- Job: cover the frame above the right hip drive of a worn lifting device, and hold the emergency stop where the right hand finds it, facing up.
- Datum: hip axis and drive's output face; x up the strut, y back, z outward.
- Frame: 51 mm wide, outer face at z 9, ends at x 212. Its back plate is 56 wide, at z -10.5.
- Fastening points in the frame: M3 at y ±25.5, x 118 and 182, z 6.
- Below, it meets the hip cover, whose end is a 40 mm radius about x 52.
- Above, a collar as wide as the frame comes out at x 212.
- Stop button: 16 mm thread, 30 mm head, 34 mm deep below its panel with its tabs. Nut and terminals must be reachable in assembly.
- A 3 mm lead reaches it over the frame's outer face.
- It gets slapped by hand, and splashed. 200 a year.

A hollow pod on the side of a thin cover would need slides in a mould. Sintered in PA12 it is simply part of the wall, and 200 a year suits that.

The cover itself is a shell of 1.8 mm with corners of 13 mm radius. Four flats inside rest on the frame's flanks, where the M3 screws pull on 1.5 mm seats.

The pod stands behind the frame, out to y 73, and its top is at x 240, beside the collar. It opens into the cover's own room, so the lead never comes outside. Its foot slopes back into the side at 45°.

I leave the top open for a separate lid. The button gets its nut and terminals in the lid, on the bench, and then the lid goes on. Two bosses of 8 mm take M3 inserts for it. The pod hides one of the cover's screws, so a tubular well runs through it to let the key in.

CAD program (CadQuery, mm):

```python
"""Side cover right. With the stop button's pod, which has two inserts for its lid, and a well that leads to the screw behind it"""

import math
import cadquery as cq

CLEAR = {2: 2.2, 2.5: 2.7, 3: 3.4, 4: 4.5, 5: 5.5, 6: 6.6}
INSERT_L = 5  # M3 heat-set inserts
LEAD = 0.3
DRAFT, SHUT_OFF = 1, 3  # walls of mouldings, and the edges of their notches, in degrees
SEAM = 0.3  # between a cover and its neighbours
FRAME_L = 212
FRAME_IN = -10.5
FRAME_OUT = 9
FRAME_HALF = 25.5
FRAME_SCREWS_X = (50, 118, 182)
SIDE_SCREW_Z = 6
SIDE_HALF = 28
WALL = 1.8
SEAT_T = 1.5
RECESS_D = 7
HIP_COVER = [(36, 52.5, 52, 40), (42, 50.5, 45, 37), (47.5, 43.5, 35, 32), (51.5, 34, 25, 26)]  # z, radius, and the lobe's place and radius
SIDE_COVER = [(44, 19), (100, 21), (150, 25.5), (192, 28.5), (FRAME_L, 27)]  # x, crown
SIDE_COVER_R = 13
STOP_AT, STOP_POD = (242, 49.5, 3), (162, 73, 16)  # the stop button faces up behind the right strut, within reach of a hand on its cord; its pod: foot, back, outer side
STOP_PLATE = (26, 47, 2)
STOP_SCREW_Y = 18.5
STOP_BOSS = (8, 9)


def cos(angle):
    return math.cos(math.radians(angle))


def sin(angle):
    return math.sin(math.radians(angle))


def lean(height, angle=DRAFT):
    """What a moulded wall of this height leans."""
    return height * math.tan(math.radians(angle))


def rib(width, below, touch):
    """A flat behind a cover's wall, from below the screw's axis up into the crown; it meets the frame's side at the height touch."""
    wires = []
    for z in (-below, 35):
        half, near = width / 2 + lean(z), lean(touch - z)
        wires.append(
            cq.Workplane("XY", origin=(0, FRAME_HALF, SIDE_SCREW_Z + z))
            .polyline([(half, near), (half, 8), (-half, 8), (-half, near)])
            .close()
            .val()
        )
    return cq.Workplane(obj=cq.Solid.makeLoft(wires, True))


def recesses(d, seat, seat_d):
    """Holes through the cover's walls, with recesses that begin seat outside the frame."""
    places = [(x, 0) for x in FRAME_SCREWS_X[1:]]
    heads = (
        cq.Workplane("XZ", origin=(0, -FRAME_HALF - seat, SIDE_SCREW_Z))
        .pushPoints(places)
        .circle(seat_d / 2)
        .extrude(40)
    )
    one_side = (
        cq.Workplane("XZ", origin=(0, -FRAME_HALF + 0.3, SIDE_SCREW_Z))
        .pushPoints(places)
        .circle(d / 2)
        .extrude(seat + 0.4)
        .union(heads)
    )
    return one_side.union(one_side.mirror("XZ"))


def side_section(x, top, wall):
    """The side cover's outline at x, with leaning sides and a rounded crown."""
    rim, crown, r = FRAME_IN + SEAM - wall, top - wall, SIDE_COVER_R - wall
    foot = SIDE_HALF - wall
    side = foot - lean(top - rim)
    angle = math.degrees(math.atan2(foot - side, crown - rim))
    t = lean(r, 45 - angle / 2)  # from the corner to where its arc begins
    low = (side + t * sin(angle), crown - t * cos(angle))
    mid = (side - t + r * cos(45 + angle / 2), crown - r + r * sin(45 + angle / 2))
    return (
        cq.Workplane(cq.Plane((x - wall, 0, 0), (0, 1, 0), (cos(DRAFT), 0, sin(DRAFT))))
        .moveTo(foot, rim)
        .lineTo(*low)
        .threePointArc(mid, (side - t, crown))
        .lineTo(t - side, crown)
        .threePointArc((-mid[0], mid[1]), (-low[0], low[1]))
        .lineTo(-foot, rim)
        .close()
        .val()
    )


def side_body(wall):
    """The side cover's body, or with a wall the room in it."""
    return cq.Workplane(obj=cq.Solid.makeLoft([side_section(x, top, wall) for x, top in SIDE_COVER]))


def hip_notch():
    """Where it butts against the hip cover."""
    (z, _, lobe_x, lobe_r), low, high = HIP_COVER[0], FRAME_IN - WALL, SIDE_COVER[1][1] + 1
    radius = lobe_r + SEAM + lean(z - high)
    return (
        cq.Workplane(cq.Plane((lobe_x, 0, low), (-1, 0, 0), (0, 0, 1)))
        .circle(radius + lean(high - low, SHUT_OFF))
        .workplane(offset=high - low)
        .circle(radius)
        .loft(ruled=True)
    )


def end_notch():
    """Where the frame comes out."""
    low = FRAME_IN - WALL
    height = FRAME_OUT + SEAM - low
    start, end = FRAME_L - 2 * WALL, FRAME_L + 60
    length, width, grow = end - start, 2 * (FRAME_HALF + SEAM), 2 * lean(height, SHUT_OFF)
    return (
        cq.Workplane("XY", origin=((start + end) / 2, 0, low))
        .rect(length + grow, width + grow)
        .workplane(offset=height)
        .rect(length, width)
        .loft(ruled=True)
    )


def stop_pod(wall):
    """The stop button's pod, or with a wall the room in it, which is open at the top and into the side cover's."""
    (foot, back, outer), top, root = STOP_POD, STOP_AT[0] - STOP_PLATE[2] + wall, SIDE_HALF - 2 * WALL
    beside = FRAME_HALF + 2 * SEAM + wall  # the collar
    return (
        cq.Workplane("XY", origin=(0, 0, FRAME_IN + SEAM + wall))
        .polyline([
            (foot + 2 * wall, root - wall),
            (FRAME_L - 4 - wall, root - wall),
            (FRAME_L - 4 - wall, beside),
            (top, beside),
            (top, back - wall),
            (foot + back - SIDE_HALF + wall / 2, back - wall),
            (foot + 2 * wall, SIDE_HALF),
        ])
        .close()
        .extrude(outer - FRAME_IN - SEAM - 2 * wall)
        .edges("#Z")
        .filter(lambda edge: edge.Center().y > SIDE_HALF + 1 and edge.Center().x < top - 1)
        .fillet(5 - wall)
    )


boss_d, boss_l = STOP_BOSS
lid_x = STOP_AT[0] - STOP_PLATE[2]

well = (
    cq.Workplane("XZ", origin=(FRAME_SCREWS_X[2], FRAME_HALF, SIDE_SCREW_Z))
    .circle(RECESS_D / 2 + 1.5)
    .extrude(-40)
)

# the bosses run into the pod's walls
bosses = (
    cq.Workplane("YZ", origin=(lid_x + WALL, STOP_AT[1], STOP_AT[2]))
    .pushPoints([(side * (STOP_SCREW_Y + 2), 0) for side in (-1, 1)])
    .slot2D(boss_d + 4, boss_d)
    .extrude(-boss_l - WALL)
)

room = side_body(WALL).union(stop_pod(WALL).cut(well).cut(bosses))
flat = rib(RECESS_D + 4, 6, FRAME_OUT - SIDE_SCREW_Z)
for x in FRAME_SCREWS_X[1:]:
    room = room.cut(flat.translate((x, 0, 0))).cut(flat.mirror("XZ").translate((x, 0, 0)))

result = (
    side_body(0)
    .union(stop_pod(0))
    .cut(room)
    .cut(hip_notch())
    .cut(end_notch())
    .cut(recesses(CLEAR[3], SEAT_T, RECESS_D))
    .copyWorkplane(cq.Workplane("YZ", origin=(lid_x, STOP_AT[1], STOP_AT[2])))
    .pushPoints([(-STOP_SCREW_Y, 0), (STOP_SCREW_Y, 0)])
    .cskHole(3 + 1, 3 + 1 + 2 * LEAD, 90, INSERT_L + 1)
)
```
